Please design the plate that takes the place of a vacuum chamber's floor on a test stand. It carries an 80 kg carriage above and three motor drives of about 6 kg each below. Datum: plate centre, x right, y back, mm.

- Levelling studs: M12 at (±205, ±205).
- Shaft feedthroughs, sealed to the underside by 43 x 1.5 O-rings: (14.65, -42.55), (-29.89, -111.56), (151.17, -109.82). Each has a 29 spigot, 3 high, and four M4 threads on a 37 circle, the first along x.
- Drive hangers below: M6 patterns 28 in x by 20 in y, centred at (14.65, 25.45) and (151.17, -33.82); a third, turned 90 degrees, at (-97.89, -111.56). Two 4 mm dowels each, midway along the 20 sides.
- Rails above: M6 at x ±192.5, y 0 and ±170; 4 mm dowels at y ±150.
- 4 mm pin (-27.57, 55.10); M5 earth screw (0, 120); M16 post (83, -120).

Rollers load the rails at (±180, ±150). Two a year.

The load sits near the supports: the rollers run 25 mm inside the stud lines, so the middle of the plate carries little more than the drives. An 8 mm 304 plate, 450 mm square, is enough. It leaves 20 mm from stud centre to edge.

I have it laser cut and then finish the holes that locate something. At two a year, that needs no tooling. The feedthroughs' 29 mm bores place the pinions, so they are machined in one setting. The dowel holes are reamed together with rails and hangers, once those have been set.

Eight millimetres also suits the threads. Rails and hangers screw straight into the plate, with 6 mm of an M6 x 12 engaged after a 6 mm foot, so no nuts are needed. The studs get 13 mm clearance holes, which leave room to level. The underside stays flat round each feedthrough, as the O-ring groove is in the feedthrough. All holes go through, which is fine in air; in a real chamber floor, the threads and dowel holes for rails and hangers, and the holes for the 4 mm pin and the earth screw, would have to be blind, as nothing seals them.

The model, in CadQuery:

```python
"""Floor plate."""

import math
import cadquery as cq

STUD_PITCH = 410
FLOOR_W = 450
FLOOR_T = 8
TRACK_X = 176.5
TRACK_SCREWS = [(16, y) for y in (-170, 0, 170)]
TRACK_DOWELS = [(16, y) for y in (-150, 150)]
STRAP_AT = ((0, 120), (0, 105))  # the earth strap's ends, on the floor plate and under the carriage
POST_AT = (83, -120)
SWING_M, SWING_PINION_Z, SWING_WHEEL_Z = 1.5, 30, 30
SPIN_M, SPIN_PINION_Z, SPIN_WHEEL_Z = 1.5, 46, 108
TURN_M, TURN_PINION_Z, COUNTER_WHEEL_Z = 2, 20, 32
TABLE_PINION_Z, RING_Z = 20, 120
SWING_BEARING, SPIN_BEARING, COUNTER_BEARING, TURN_BEARING = 289, 255, -28, -58
HANGER_TURN = (0, 90, 0)
FEED_SPIGOT_D = 29
FEED_PCD = 37
PLATE_T = 6
BRACKET_REACH = (34, 42)
FOOT_SCREWS = [(x, y) for x in (-14, 14) for y in (18, 38)]
FOOT_DOWELS = [(-14, 28), (14, 28)]
PAWL_AT, PAWL_POST = (-59, 79), (10, 26)  # the post's front left corner and section
PAWL_T = 0.8
PAWL_ANGLE = 45
TRIP_ALONG = 30
CLEAR = {2: 2.4, 3: 3.4, 4: 4.5, 5: 5.5, 6: 6.6, 8: 9, 12: 13}
DOWEL_D = 4
SMALL, LARGE = 0, 1
STACK_SIZE = (SMALL, SMALL, LARGE)


def polar(r, angle, centre=(0, 0)):
    return centre[0] + r * math.cos(math.radians(angle)), centre[1] + r * math.sin(math.radians(angle))


def circle_of(d, count, start=0, centre=(0, 0)):
    return [polar(d / 2, start + 360 * k / count, centre) for k in range(count)]


def square_of(x, y):
    return [(x, y), (-x, y), (-x, -y), (x, -y)]


def turned_by(point, angle, centre=(0, 0)):
    return polar(math.hypot(*point), angle + math.degrees(math.atan2(point[1], point[0])), centre)


COUNTER_AT = polar(TURN_M * (RING_Z + TABLE_PINION_Z) / 2, COUNTER_BEARING)
DRIVES_AT = (
    polar(SWING_M * (SWING_PINION_Z + SWING_WHEEL_Z) / 2, SWING_BEARING),
    polar(SPIN_M * (SPIN_PINION_Z + SPIN_WHEEL_Z) / 2, SPIN_BEARING),
    polar(TURN_M * (TURN_PINION_Z + COUNTER_WHEEL_Z) / 2, TURN_BEARING, COUNTER_AT),
)
STUDS = square_of(STUD_PITCH / 2, STUD_PITCH / 2)
FEED_SCREWS = [at for centre in DRIVES_AT for at in circle_of(FEED_PCD, 4, 0, centre)]
HANGER_SCREWS, HANGER_DOWELS = ([turned_by((x, BRACKET_REACH[size] + PLATE_T + y), turn, centre) for size, turn, centre in zip(STACK_SIZE, HANGER_TURN, DRIVES_AT) for x, y in points]
                                for points in (FOOT_SCREWS, FOOT_DOWELS))
TRACK_HOLES, TRACK_PINS = ([(side * (TRACK_X + x), y) for side in (1, -1) for x, y in points] for points in (TRACK_SCREWS, TRACK_DOWELS))

PAWL_BEND = 3 * PAWL_T  # the bend's outer radius
BEND_AT = (PAWL_AT[0] + PAWL_POST[0] + 0.5, PAWL_AT[1] - PAWL_BEND)
TRIP_AT = turned_by((TRIP_ALONG, PAWL_BEND - PAWL_T - DOWEL_D / 2), -PAWL_ANGLE, BEND_AT)

plate = (
    cq.Workplane("XY")
    .box(FLOOR_W, FLOOR_W, FLOOR_T, centered=(True, True, False))
    .edges("|Z")
    .fillet(3)
    .faces(">Z")
    .workplane(origin=(0, 0, FLOOR_T))
    .pushPoints(STUDS)
    .hole(CLEAR[12])
    .pushPoints(DRIVES_AT)
    .hole(FEED_SPIGOT_D)
    .pushPoints(FEED_SCREWS)
    .hole(CLEAR[4])
    .pushPoints(HANGER_SCREWS + TRACK_HOLES)
    .hole(6)
    .pushPoints([*HANGER_DOWELS, *TRACK_PINS, TRIP_AT])
    .hole(DOWEL_D)
    .pushPoints(STRAP_AT[:1])
    .hole(5)
    .pushPoints([POST_AT])
    .hole(16.5)
)

result = plate
```
